Joins a robot's forearm to its tilting tool joint. Datum: tilt axis (y) on the forearm's axis (x forward); mm.

- Forearm: flange at x -467.5, 164 pilot, twelve M12 on 208, one 10 dowel.
- Motor: 112 square, face at x -365, shaft forward, 80 pilot, four M8 on 130.
- Right-angle gearbox: axis parallel to y at x -280, body 124 across from y -144 to 134, eight M6 on 141 at its left end.
- Tilting unit: 204 wide, ±120° plus 8° overrun, on tapered roller bearings 100 x 140 x 25 at y ±119 to ±144. Shaft seals: 100 x 120 x 8 at y ±105 to ±113; on the left also 115 x 140 x 12 at y 146 to 158.
- Right of y -144: spur gears from gearbox to tilt axis, sharing the gearbox's oil. Their idler's pin stands at x -170, z 23: foot 80 across, three M12 on 32, two 10 dowels on 36.
- Left: two motor leads, which must stay dry.
- End stops: rubber buffer 60 x 40 x 25 on the right cheek's inner face at x -105, two M6 26 apart in blind threads; its foot seals their holes against the oil.
- Load: 130 kg, 200 ahead of the axis; 1,800 N m peak about it.
- 600 a year.

Gears need oil on one side and leads must stay dry on the other, so I make a fork with two separate cheek rooms. Ductile iron, sand cast with cores between and beside the cheeks, gives these rooms and the stiffness that the bearings want.

The cheeks stand 210 mm apart, 3 mm clear of the tilting unit on each side. Their webs are 13 mm thick and grow into deep bosses round the bearings. The housing is 346 mm wide over its two rims, each 14 mm broad for a gasket and ten M6 screws.

Two 12 mm ways join the right cheek to the gearbox's room, so one filling serves both. Cast bosses round the motor's threads keep them blind to the oil. The core's hole in the fork's floor is bored to 47 mm for an end cap. Two screw holes in the right web take a buffer for the end stops.

I leave the idler's two 10 mm dowel holes out of the housing's machining. Its pin is first pushed until both meshes are tight, which with teeth cut 0.06 mm thin shifts it about 1 mm; holes made beforehand would miss the pin's by as much. They are drilled and reamed at assembly, through the pin once it is screwed down, 17 mm deep, with the gears and the oil ways covered against chips.

The model, in build123d:

```python
"""Wrist housing."""

import math
from functools import cache
from typing import NamedTuple
from build123d import *

UPPER_ARM = 1592.5
FLANGE_X = 200
RANGES = {1: (-170, 170), 2: (-65, 85), 3: (-180, 70), 4: (-300, 300), 5: (-120, 120), 6: (-360, 360)}
TIGHT = 0.03
LEAD = 1  # lead-in of seats and pilots
BACK_SLOPE, LIP_SLOPE = (math.tan(math.radians(a)) for a in (30, 20))  # of the lead-in at a bore's far end; of one that enters a seal against its lip
DRAFT = 1.5
PITCH = {3: 0.5, 4: 0.7, 5: 0.8, 6: 1, 8: 1.25, 10: 1.5, 12: 1.75, 16: 2, 20: 2.5, 24: 3, 30: 2}  # M30 is a fine thread
CLEAR = {3: 3.4, 4: 4.5, 5: 5.5, 6: 6.6, 8: 9, 10: 11, 12: 13.5, 16: 17.5}
CENTRE = (0, 0)


def polar(r, angle, centre=CENTRE):
    return centre[0] + r * math.cos(math.radians(angle)), centre[1] + r * math.sin(math.radians(angle))


def circle_of(count, d, start=0, centre=CENTRE):
    return [polar(d / 2, start + 360 * k / count, centre) for k in range(count)]


def corners(w, h, centre=CENTRE):
    return [(centre[0] + a * w / 2, centre[1] + b * h / 2) for a, b in ((1, -1), (1, 1), (-1, 1), (-1, -1))]


def oblong(w, h, r, centre=CENTRE):
    """An outline is a list of circles (u, v, r), counter-clockwise, joined by tangents; a negative r is a hollow."""
    return [(u, v, r) for u, v in corners(w - 2 * r, h - 2 * r, centre)]


class Motor(NamedTuple):
    side: float
    length: float
    bolt_circle: float
    bolt: int
    flange: float
    pilot: float
    shaft: float
    shaft_length: float
    kg: float
    name: str


class Reducer(NamedTuple):
    """z runs from the carrier's mounting face."""

    case: tuple  # diameter, from, to
    flange: tuple
    race: float  # outside of the main bearings
    face: tuple  # the carrier's pilot: diameter, length
    length: float
    bore: float
    case_bolts: tuple  # thread, places
    carrier_bolts: tuple
    face_seal: list  # the run of the O-ring in the carrier's face, inside its screws
    ratio: float
    kg: float
    name: str


ARM_MOTOR = Motor(112, 280, 130, 8, 12, 80, 22, 26, 12.5, "AC servo motor 400 V 3.8 kW, 17.3 Nm at 2100 rpm, 19 at standstill, 36 peak, short shaft for 3.5 kN across, with 24 V brake and resolver")
REDUCER_6 = Reducer((168, 8, 92), (204, 26, 53), 150, (132, 7), 92, 30, (8, circle_of(18, 186, 10)), (10, circle_of(12, 76, 15)), [(0, 0, 26)], 125.8, 14, "cycloidal reducer size 204")
TUBE_X = (237, 675)
EXTENDER = 450
JOINT_D = 240
JOINT_PILOT = 164
JOINT_BOLTS, JOINT_DOWEL = circle_of(12, 208, 15), polar(104, 270)
WRIST_REAR = TUBE_X[1] + EXTENDER - UPPER_ARM
GEAR_5 = (4, 19, 37, 49)  # module, pinion, idler, wheel
BEVEL, WRIST_BELLY = (-280, 0), -172
TO_PINION, TO_WHEEL = (GEAR_5[0] * (GEAR_5[2] + mate) / 2 for mate in GEAR_5[1::2])
IDLER_ANGLE = math.degrees(math.acos((BEVEL[0] ** 2 + TO_WHEEL**2 - TO_PINION**2) / (2 * BEVEL[0] * TO_WHEEL)))
IDLER = polar(TO_WHEEL, IDLER_ANGLE)  # off the line of its mates: pushed toward that line, it takes the play out of both meshes
BEVEL_D = 124
BEVEL_Y = 134
BEVEL_SCREWS = circle_of(8, 141, 22.5, BEVEL)
OIL_WAYS, OIL_WAY_D = circle_of(2, 152, 90, BEVEL), 12  # the hypoid gears' room fills, vents and drains through them from the right cheek
WRIST_SIDE = [(0, 0, 119), (WRIST_BELLY, 4, 120), (-325, 0, 88), (WRIST_BELLY, -4, 120)]
WRIST_SCREWS = [(x, s * z) for x, z in (polar(112, 30), (0, 112), (-170, 116), (-275, 95.5), polar(81, 145, (-325, 0))) for s in (1, -1)]
FORK, SWEEP_R, CHEEK_FLOOR, CHEEK_RIM = 105, 184, 144, 173
TAPER_5 = (100, 140, 25)  # tapered roller bearing 32920
CUP_Y, CAGE_ROOM = CHEEK_FLOOR - TAPER_5[2], (131, 5)  # its shoulder; bore and depth of the room that its cage needs there
WRIST_SEAL, CHEEK_CORE = (100, 120, 8), 114
SUPPORT_RIM = CHEEK_FLOOR + 15
BUFFER_AT = (-105, 0)
BUFFER_SCREWS = [(-13, 0), (13, 0)]
OVERRUN_5 = RANGES[5][1] + 8  # the turning disk clears the housing so far, while the buffer is squeezed
IDLER_FOOT = (80, 2)
IDLER_TRAVEL = 2
IDLER_SCREWS = circle_of(3, 32, 0)
MOTOR_5_X, CABLE_WAY, CABLE_WAY_D, CORE_HOLE = -365, (-383, 0), 25, 41
CORE_CAP = (47, 7)  # end cap VK 47 x 7; it closes the core's hole in the fork, in a bored seat
MOTOR_5_BOSS = (11, 26)  # radius, and depth from the motor's face, of the bosses that keep its threads out of the oil
CARRIER_6_X = 168
CASE_6_X = CARRIER_6_X - REDUCER_6.flange[2]


def spot(axis, level, u, v):
    """The point at a level along an axis; u and v are the other two coordinates, in the order x, y, z."""
    return Vector({"X": (level, u, v), "Y": (u, level, v), "Z": (u, v, level)}[axis[-1]])


def heading(way):
    return spot(way, -1 if way[0] == "-" else 1, 0, 0)


def face_at(way, level, place=CENTRE):
    return Plane(spot(way, level, *place), x_dir=spot(way, 0, 1, 0), z_dir=heading(way))


def arcs_of(outline, inset=0.0):
    """Each circle of an outline as (centre, radius, first angle, sweep)."""
    normals = []
    for (u0, v0, r0), (u1, v1, r1) in zip(outline, [*outline[1:], outline[0]]):
        normals.append(math.degrees(math.atan2(v1 - v0, u1 - u0) - math.acos((r0 - r1) / math.hypot(u1 - u0, v1 - v0))))
    return [((u, v), r - inset, a, (b - a) % 360 - 360 * (r < 0)) for (u, v, r), a, b in zip(outline, [normals[-1], *normals], normals)]


def sketch_of(axis, level, outline, inset=0.0):
    if len(outline) == 1:
        return Face(Wire.make_circle(outline[0][2] - inset, face_at(axis, level, outline[0][:2])))
    arcs = [[spot(axis, level, *polar(r, a + sweep * t, c)) for t in (0, 0.5, 1)] for c, r, a, sweep in arcs_of(outline, inset)]
    return Face(Wire([e for arc, after in zip(arcs, [*arcs[1:], arcs[0]]) for e in (Edge.make_three_point_arc(*arc), Edge.make_line(arc[2], after[0]))]))


def edges_at(shape, axis, level):
    way = heading(axis[-1])
    return [e for e in shape.edges() if all(abs((e @ t).dot(way) - level) < 1e-4 for t in (0, 0.3, 0.6))]


def prism(axis, outline, low, high, inset=0.0):
    return Solid.extrude(sketch_of(axis, low, outline, inset), spot(axis, high - low, 0, 0))


def rod(axis, d, low, high, place=CENTRE):
    return Solid.make_cylinder(d / 2, abs(high - low), face_at(axis[-1], min(low, high), place))


def pad(axis, outline, low, high, widest=None, draft=DRAFT, rounds=(0, 0), inset=0.0):
    """An outline drawn from its widest level to both ends with draft, its end edges rounded."""
    widest = low if widest is None else widest
    below, above = draft if isinstance(draft, tuple) else (draft, draft)
    levels = sorted({low, high, min(max(widest, low), high)})
    with BuildPart() as part:
        loft([sketch_of(axis, z, outline, inset + abs(z - widest) * math.tan(math.radians(below if z < widest else above))) for z in levels], ruled=True)
        for level, r in zip((low, high), rounds):
            if r:
                fillet(edges_at(part.part, axis, level), r)
    return part.solid()


def spun(axis, profile, place=CENTRE):
    """A revolved profile of (radius, level) or (radius, level, corner radius)."""
    with BuildPart() as part:
        with BuildSketch(Plane.XZ) as section:
            with BuildLine():
                Polyline(*(p[:2] for p in profile), close=True)
            make_face()
            for r, z, corner in (p for p in profile if len(p) > 2):
                fillet(section.vertices().sort_by_distance((r, z, 0))[0], corner)
        revolve(axis=Axis.Z)
    return part.solid().transform_shape(face_at(axis, 0, place).reverse_transform)


def flowing(axis, rows):
    """A smooth body through rows of (level, u from, u to, v from, v to, corner radius)."""
    with BuildPart() as part:
        loft([sketch_of(axis, level, oblong(u1 - u0, v1 - v0, r, ((u0 + u1) / 2, (v0 + v1) / 2))) for level, u0, u1, v0, v1, r in rows])
    return part.solid()


def seams(shape, first, second):
    """The edges along which two bodies meet."""
    skins = second.shell(), first.shell()
    return [e for e in shape.edges() if all(skin.distance_to(e @ 0.4) < 1e-3 for skin in skins)]


def blended(first, second, r):
    both = first.fuse(second).solid()
    return both.fillet(r, seams(both, first, second)).solid()


def blend_on(part, r, *bodies):
    """Adds bodies to a casting, with a radius at their roots."""
    for body in bodies:
        add(blended(part.solid(), body, r), mode=Mode.REPLACE)


class Seat(NamedTuple):
    """A machined bore that opens toward way at level. opening: the hole in its floor, or None if it has no floor. back: the length of a lead-in at its far end."""

    way: str
    level: float
    place: tuple
    d: float
    depth: float
    opening: float | None = None
    lead: float = LEAD
    back: float = 0

    def solids(self):
        r = self.d / 2
        mouth = [(r, -self.lead), (r + self.lead + 0.5, 0.5)] if self.lead else [(r, 0.5)]
        end = [(r + self.back * BACK_SLOPE, -self.depth), (r, self.back - self.depth)] if self.back else [(r, -self.depth)]
        return [face_at(self.way, self.level, self.place) * spun("Z", [(0, -self.depth), *end, *mouth, (0, 0.5)])]


class Holes(NamedTuple):
    """Holes from a level. kind: drill, tap or ream. sink: diameter and height of the counterbore or spot face above that level."""

    way: str
    level: float
    places: list
    d: float
    depth: float
    kind: str = "drill"
    sink: tuple | None = None
    above: float = 0.5

    def solids(self):
        steps = [(self.d, -self.depth, self.above)]
        if self.sink:
            steps = [(self.d, -self.depth, 0), (self.sink[0], 0, self.sink[1])]
        if self.kind == "tap":
            steps = [(tap_drill(self.d), -self.depth - 2 * PITCH[self.d], -self.depth), *steps]
        hole = spun("Z", [(0, steps[0][1]), *((d / 2, z) for d, *ends in steps for z in ends), (0, steps[-1][2])])
        return [face_at(self.way, self.level, place) * hole for place in self.places]


def tap_drill(d):
    return math.ceil((d - PITCH[d]) * 10 - 0.01) / 10


def cutters(features):
    return [solid for feature in features for solid in feature.solids()]


def moved_to(places, centre):
    return [(u + centre[0], v + centre[1]) for u, v in places]


def motor_mount(motor, way, level, place, depth, start=45):
    return [Seat(way, level, place, motor.pilot, depth), Holes(way, level, circle_of(4, motor.bolt_circle, start, place), motor.bolt, 2 * motor.bolt, "tap")]


def gauge_seat(way, level, place, depth=14):
    """Takes a calibration pin. To find its zero, an axis creeps until the pins on its two links touch"""
    return Holes(way, level, [place], 8, depth, "ream", above=2)


SIDES = (("+Y", 1), ("-Y", -1))
WRIST_ROWS = [(-445, -112, 112, -112, 112, 108), (-390, -134, 134, -110, 110, 88), (-300, -146, 146, -108, 108, 66), (-150, -140, 140, -95, 95, 50)]


@cache
def wrist_outside():
    with BuildPart() as part:
        add(flowing("X", WRIST_ROWS))
        add(rod("Y", 2 * SWEEP_R, -FORK, FORK), mode=Mode.SUBTRACT)
        add(spun("X", [(0, WRIST_REAR), (JOINT_D / 2, WRIST_REAR), (JOINT_D / 2, WRIST_REAR + 34, 6), (100, WRIST_REAR + 46), (0, WRIST_REAR + 46)]))
        blend_on(part, 8, pad("Y", WRIST_SIDE, FORK, CHEEK_RIM, CHEEK_RIM, -1, (10, 0)))
        blend_on(part, 8, pad("Y", WRIST_SIDE, -CHEEK_RIM, -FORK, -CHEEK_RIM, -1, (0, 10)))
        add([pad("X", oblong(34, 36, 5, (s * 138, 0)), 112, 121, draft=5) for _, s in SIDES])  # calibration pads
        add([Rot(0, s * OVERRUN_5, 0) * rod("X", 204, CASE_6_X, FLANGE_X + 60) for _, s in SIDES], mode=Mode.SUBTRACT)
    return part.solid()


@cache
def wrist_rooms():
    with BuildPart() as part:
        for _, s in SIDES:
            bosses = [[(BEVEL[0] - 200, 0, 280 + 6 * s)], *[[(*IDLER, 47)]] * (s < 0)]
            hub = rod("Y", 164, s * FORK, SUPPORT_RIM if s > 0 else -CHEEK_FLOOR)
            add(prism("Y", WRIST_SIDE, s * (FORK + 13), s * (CHEEK_RIM + 30), 14).cut(hub, *(prism("Y", boss, s * FORK, s * CHEEK_FLOOR) for boss in bosses)))
        add(rod("Y", CHEEK_CORE, -150, 150))
        add(rod("Y", BEVEL_D - 6, -150, 150, BEVEL))
        r, depth = MOTOR_5_BOSS
        motor_bosses = [prism("X", [(y, z, r), (y, 2 * z, r)], MOTOR_5_X, MOTOR_5_X + depth) for y, z in circle_of(4, ARM_MOTOR.bolt_circle, 45)]
        add(pad("Y", [(-236, -52, 36), (-236, 52, 36), (-296, 40, 51), (-296, -40, 51)], -108, 108, 0, 0.5, (8, 8)).cut(*motor_bosses))
        add(pad("X", oblong(236, 130, 60), -404, MOTOR_5_X + 2, draft=0, rounds=(18, 6)).cut(rod("X", 170, -410, MOTOR_5_X + 10)))
        add(spun("X", [(0, WRIST_REAR - 40), (79, WRIST_REAR - 40), (79, -428), (94, -418, 6), (94, MOTOR_5_X + 3, 6), (76, MOTOR_5_X + 3), (74.5, MOTOR_5_X - 3), (37, MOTOR_5_X - 3), (37, -320), (CORE_HOLE / 2, -320), (CORE_HOLE / 2, -150), (0, -150)]))
    return part.solids()


WRIST_GAUGE = gauge_seat("+X", 121, (138, 0), 10)  # its pin meets that of the turning disk
BUFFER_HOLES = Holes("-Y", -FORK - 12, moved_to(BUFFER_SCREWS, BUFFER_AT), CLEAR[6], 13, sink=(11, 3))
CAP_SEAT = Seat("+X", 2 - SWEEP_R, CENTRE, CORE_CAP[0], 10, CORE_HOLE, 3)
WRIST_CUTS = [
    Seat("-X", WRIST_REAR, CENTRE, JOINT_PILOT, 8, 150),
    Seat("-X", MOTOR_5_X - 3, CENTRE, 154, 3, 74, 0),
    *motor_mount(ARM_MOTOR, "-X", MOTOR_5_X, CENTRE, 23),
    Holes("-X", WRIST_REAR, JOINT_BOLTS, 12, 27, "tap"),
    Holes("-X", WRIST_REAR, [JOINT_DOWEL], 10, 12, "ream"),
    Seat("+Y", CHEEK_FLOOR, BEVEL, 158, CHEEK_FLOOR - BEVEL_Y, BEVEL_D - 6, 0),
    Seat("+Y", BEVEL_Y, BEVEL, BEVEL_D, 31),
    Seat("-Y", -CHEEK_FLOOR, BEVEL, BEVEL_D, 39, back=6),  # the gearbox's leading O-ring enters it from inside
    Holes("+Y", BEVEL_Y, BEVEL_SCREWS, 6, 14, "tap"),
    Holes("+Y", CHEEK_FLOOR, [CABLE_WAY], CABLE_WAY_D, 35),
    Holes("-Y", -CHEEK_FLOOR, OIL_WAYS, OIL_WAY_D, 39),
    Seat("-Y", -CHEEK_FLOOR, IDLER, IDLER_FOOT[0] + 2 * IDLER_TRAVEL, IDLER_FOOT[1], 0, 0),
    Holes("-Y", IDLER_FOOT[1] - CHEEK_FLOOR, moved_to(IDLER_SCREWS, IDLER), 12, 22, "tap"),
    # the two dowel holes of the idler's pin are drilled and reamed through it at assembly, once it is set
    *(Seat(way, s * mouth, CENTRE, TAPER_5[1] - TIGHT, mouth - CUP_Y, CHEEK_CORE) for (way, s), mouth in zip(SIDES, (SUPPORT_RIM, CHEEK_FLOOR))),
    *(Seat(way, s * CUP_Y, CENTRE, *CAGE_ROOM, CHEEK_CORE, 0) for way, s in SIDES),
    *(Seat(way, s * (CUP_Y - CAGE_ROOM[1]), CENTRE, WRIST_SEAL[1], 10) for way, s in SIDES),
    *(Holes(way, s * CHEEK_RIM, WRIST_SCREWS, 6, 12, "tap") for way, s in SIDES),
    BUFFER_HOLES,
    CAP_SEAT,
    WRIST_GAUGE,
]
outside = wrist_outside()
rooms = wrist_rooms()
cuts = WRIST_CUTS

with BuildPart() as part:
    add(outside)
    if rooms:
        add(rooms, mode=Mode.SUBTRACT)
    add(cutters(cuts), mode=Mode.SUBTRACT)

result = part.part
```
